Between a gripper's servo crank and its driven jaw runs a short link, which pushes to shut the jaws and pulls to open them. Datum: the servo's axis, forward is -x, in plan.

- Crank pin, jaws nearly shut: (-3.8, 10.3), 11 mm from the axis. It is an M3 screw from below, free in the crank, and this link has to hold it. From here the crank swings 45 degrees to open the jaws and 8 degrees to shut them.
- Jaw pin in the same position: (-28.6, 17.6). It is an M3 screw threaded into the jaw above, on which the link turns.
- The layer between crank and jaw is 3.4 mm high. The gripper's acrylic is gauged before it is cut, and only sheet of 2.8 to 3.1 mm is taken.
- In that layer stand the servo's boss, 5.8 mm in radius round the datum, with a lobe 2.8 mm in radius round (6.6, 0), and a fixed plate's round end, 4.5 mm in radius round the jaw's pivot at (-27, 7). The jaw pin circles that pivot at 10.7 mm.
- Two screw heads on the crank, 4.2 mm across, stand 1.8 mm up into the layer and swing with the crank. With the jaws nearly shut they are at (-13.2, -4.8) and (13.2, 4.8).
- Force: up to 19 N either way.
- 2,000 a year.

The two pins are 25.9 mm apart, and that distance sets where the jaws meet, so both holes are cut in one pass from 3 mm acrylic. In a 3.4 mm layer this leaves 0.2 mm above and below. Sheet sold as 3 mm can be thick enough to jam there, which is why it is gauged first.

The crank end is an M3 thread and the jaw end a free 3.2 mm hole. Each screw is then held by one piece and turns in the other, and no nut has to fit into the layer.

The bar is 7 mm wide. Beside the free hole 3.8 x 3 mm of acrylic remains, so 19 N gives 1.7 MPa. The crank end grows to an 8 mm eye, which leaves 2.5 mm round the thread.

A straight link stays clear over the whole swing. Its crank end passes the servo's boss by 11 - 4 - 5.8 = 1.2 mm. The bar's centre line comes no nearer than 9 mm to the jaw's pivot, which leaves 9 - 3.5 - 4.5 = 1 mm to the fixed plate. The nearer screw head on the crank comes closest with the jaws fully open, 7.7 mm from the centre line, which leaves 7.7 - 3.5 - 2.1 = 2.1 mm.

CAD program (CadQuery, mm):

```python
"""Grip link. The origin is the crank pin, on the lower face, and the jaw pin lies toward +x.

GRIP_SERVO_X and JAW_X are measured from the wrist's axis, 6 mm behind the servo's.
"""

from math import atan2, cos, degrees, dist, radians, sin
import cadquery as cq

SHEET = 3
M3 = 3
FREE_M3 = 3.2
ROD_W = 8
GRIP_SERVO_X = -6
JAW_X = -33
JAW_POSE = 2
JAW_MODULE = 2
JAW_TEETH = 7
JAW_LEVER = (-2, 10.5)
GRIP_CRANK = 11
GRIP_CRANK_ANGLE = 110
GRIP_LINK_W = 7
JAW_Y = JAW_MODULE * JAW_TEETH / 2


def polar(radius, angle, start=(0, 0)):
    return (start[0] + radius * cos(radians(angle)), start[1] + radius * sin(radians(angle)))


def plus(a, b):
    return (a[0] + b[0], a[1] + b[1])


def heading(a, b):
    return degrees(atan2(b[1] - a[1], b[0] - a[0]))


def turned(point, angle):
    return polar(dist((0, 0), point), heading((0, 0), point) + angle)


GRIP_PIN = polar(GRIP_CRANK, GRIP_CRANK_ANGLE, (GRIP_SERVO_X, 0))
JAW_PIN = plus((JAW_X, JAW_Y), turned(JAW_LEVER, -JAW_POSE))
GRIP_LINK = dist(GRIP_PIN, JAW_PIN)

link = (
    cq.Workplane("XY")
    .center(GRIP_LINK / 2, 0)
    .slot2D(GRIP_LINK + GRIP_LINK_W, GRIP_LINK_W)
    .extrude(SHEET)
    .union(cq.Workplane("XY").circle(ROD_W / 2).extrude(SHEET))
    .faces(">Z")
    .workplane(origin=(0, 0, SHEET))
    .pushPoints([(0, 0)])
    .hole(M3)
    .pushPoints([(GRIP_LINK, 0)])
    .hole(FREE_M3)
)

result = link
```
